This part closes the arc chambers of a three-pole contactor. Sizes are in mm from the housing's centre (x across, y along the poles) and from its top face, the seat.

- Chambers 14 wide at x = -11, 6 and 23, with barriers between them. Arcs must not cross, but their gas must escape at both ends.
- Contacts lie 22 below the seat. Their screw heads start at y = 18.2 and reach up to 19.6 below.
- Loose steel arc cages, from y = 9.7 to 16.8, stand from 20 to 7 below the seat, with their backs across the chambers. Keep them down.
- A carrier, 59.4 x 11, stands through the part and moves 8.5 inwards.
- Each side of the housing has a groove 10 wide, its face at x = 31.4, with a window whose upper edge is 10.4 below the seat.
- Fins start at y = 21.75.
- An auxiliary chamber, 8 wide at x = -26, needs end walls too. There its contacts lie 23.5 below the seat, and the washers of their screws start at y = 21.4.
- An add-on block, moved by the carrier, can go on top. Guides and eyes take it.
- A tag has two 2.8 pegs at x = 3 and 9, y = 13.
- Removable with a screwdriver. 40,000 a year.

Hot gas and live parts call for flame-retardant, glass-filled PBT. At 40,000 a year, moulding forms the walls, lips and hooks in one piece.

**Chambers.** The underside has no hollows over the barriers between the poles, so it closes on them. End walls from y = 17 to 18.5 stop 19 below the seat. That leaves a vent 3 high over each contact and 0.6 above the screw heads. Just before it, the cages' backs narrow the gas's way to 2 above the contact. Lips reach down to 0.1 above the cages, and overlap the barriers. The auxiliary chamber's end walls, from y = 19.75 to 21.25, stop 22 below the seat, 1.5 above its contacts and clear of the washers.

**Carrier slot.** It is 12.5 wide at the seat and narrows upwards, so the cover finds its way over the carrier.

**Hooks.** Two, 9 wide and 1.2 thick, snap into the side windows. They bend 0.6 over a length of 11: 1.5 x 1.2 x 0.6 / 11² = 0.9 % strain. Their holding faces slope at 45 degrees, so a screwdriver lifts the cover. Openings above the barbs let the mould form them without slides.

**Length, 43.** It ends 0.25 short of the fins.

The model, in build123d:

```python
"""Cover. z points out of the housing and starts at the contactor's underside, 93 below the seat (TOP_Z)."""

from build123d import *

DRAFT, WALL, RIB = 0.5, 2.5, 1.5
BODY_W = 67
TOP_Z = 93
POLE_XS = (-11, 6, 23)
POLE_W = 14
BARRIER_XS, SIDE_X = [(a + b) / 2 for a, b in zip(POLE_XS, POLE_XS[1:])], POLE_XS[2] + POLE_W / 2
AUX_X = -26
AUX_W = 8
AUX_BARRIER_X = (AUX_X + AUX_W / 2 + POLE_XS[0] - POLE_W / 2) / 2
COVER_L = 43
CROWN_L = 30
CROWN_Z = 100
EYE, EYES = (4.5, 4.5), [(AUX_X, 10.5), (AUX_X, -10.5), (26.5, 10.5)]
GUIDE, GUIDE_XS, GUIDE_Y, GUIDE_Z = (4.5, 13), (-2, 14), -12.5, 101
TAG_AT = (7, 15.5)
TAG_Z = 102
PEG_D = 3
PLAY, SLIP = 0.3, 0.2
FLOOR_Z = 66
DECK_Z = FLOOR_Z + WALL
HOOK_W, HOOK_T, HOOK_X, HOOK_Z, HOOK_LEAD, BARB = 9, 1.2, 31.5, 82, 3, 0.7
PEGS = [(POLE_XS[1] - 3, 13), (POLE_XS[1] + 3, 13)]
COPPER = 2.5
CARRIER_T = 11
WAY_TO = 9.5
CAGE_H = 13
CAGE_Y = 16.8
CAGE_Z = 73
CAGE_L, SHOULDER_Y = CAGE_Y - WAY_TO - SLIP, CAGE_Y + SLIP
STRIP_Z = DECK_Z + COPPER
O = [(0, 0)]


def both_ends(xs, y):
    return [(x, s * y) for x in xs for s in (-1, 1)]


def pad(spots, size, start, end, draft=0, r=0, on=Plane.XY, mode=Mode.ADD):
    """Sketches a circle (one size) or a rectangle (two sizes) at each spot, and extrudes it from start to end."""
    with BuildSketch(on.offset(start), mode=Mode.PRIVATE) as outline, Locations(*spots):
        if not isinstance(size, tuple):
            Circle(size / 2)
        elif r:
            RectangleRounded(*size, r)
        else:
            Rectangle(*size)
    extrude(outline.sketch, end - start, taper=draft, mode=mode)


def cut(*sizes, **options):
    pad(*sizes, mode=Mode.SUBTRACT, **options)


plinth, pocket_y = [(TAG_AT[0], TAG_AT[1] - 2.5)], EYES[0][1]
lips = both_ends([x + s * (POLE_W - RIB) / 2 for x in POLE_XS for s in (-1, 1)], SHOULDER_Y + 0.5 - CAGE_L / 2)
hook = [(0.1, TOP_Z - HOOK_Z), (0, BARB), (-BARB, 0), (-BARB, -0.4), (SLIP, -HOOK_LEAD),
        (HOOK_T - 0.1, -HOOK_LEAD), (HOOK_T + 0.1, TOP_Z - HOOK_Z)]
with BuildPart() as cover:
    with BuildSketch(Plane.XZ):  # two hooks; their barbs hold at 45 degrees, so that a screwdriver lifts the cover
        with Locations((HOOK_X, HOOK_Z)):
            Polygon(*hook, align=None)
        mirror(about=Plane.YZ)
    extrude(amount=HOOK_W, both=True)
    pad(O, (BODY_W, HOOK_W), TOP_Z, FLOOR_Z, DRAFT, mode=Mode.INTERSECT)
    pad(O, (BODY_W - PLAY, COVER_L), TOP_Z, TOP_Z + WALL, DRAFT, r=1)
    pad(O, (BODY_W - 1, CROWN_L), TOP_Z + WALL, CROWN_Z, 4 * DRAFT, r=1)
    pad([(x, GUIDE_Y) for x in GUIDE_XS], GUIDE, TOP_Z + WALL, GUIDE_Z, 2 * DRAFT)
    pad(plinth, (24, 14), TOP_Z + WALL, TAG_Z, 2 * DRAFT)
    cut([(POLE_XS[1], GUIDE_Y)], (GUIDE_XS[1] - GUIDE_XS[0] - GUIDE[0], GUIDE[1] + 2), TOP_Z + WALL, GUIDE_Z, -2 * DRAFT)
    cut(O, (2 * SIDE_X + 2, CARRIER_T + 1.5), TOP_Z, TAG_Z, 3)  # the carrier's slot flares inward as a lead-in
    cut([(1 - HOOK_X, 0), (HOOK_X - 1, 0)], (2.2, HOOK_W), TOP_Z, CROWN_Z, -DRAFT)
    cut(EYES, EYE, CROWN_Z, TOP_Z + 2, DRAFT)
    # Cored from below over the poles' chambers and the middle of the auxiliary barrier; over the barriers between the poles only from above, so that it closes on them
    cut(both_ends(POLE_XS[:1], pocket_y) + [(POLE_XS[2], -pocket_y)], (10, 5), TOP_Z, CROWN_Z - 2, 2 * DRAFT)
    cut([(POLE_XS[2] - 3, pocket_y)], (4, 5), TOP_Z, CROWN_Z - 2, 2 * DRAFT)
    cut(both_ends([AUX_BARRIER_X], pocket_y), (2, 5), TOP_Z, CROWN_Z - 2, 2 * DRAFT)
    cut([(POLE_XS[1], pocket_y + 2)], (10.8, 8.5), TOP_Z, TAG_Z - WALL, 2 * DRAFT)
    cut([(x, TAG_AT[1] - 0.5) for x in BARRIER_XS], (WALL, 7.5), TAG_Z, TOP_Z + WALL, 2 * DRAFT)
    cut(PEGS, PEG_D, TAG_Z - WALL, TAG_Z)
    # End walls stop short of the contacts to leave a vent; lips lap the barriers and keep the arc cages down
    pad(both_ends(POLE_XS, SHOULDER_Y + RIB / 2), (POLE_W - 0.1, RIB), TOP_Z, CAGE_Z + 1, DRAFT)
    pad(both_ends([AUX_X], COVER_L / 2 - 1), (AUX_W - PLAY, RIB), TOP_Z, STRIP_Z, DRAFT)
    pad(lips, (RIB, CAGE_L), TOP_Z, CAGE_Z + CAGE_H + 0.1, DRAFT)

result = cover.part
```
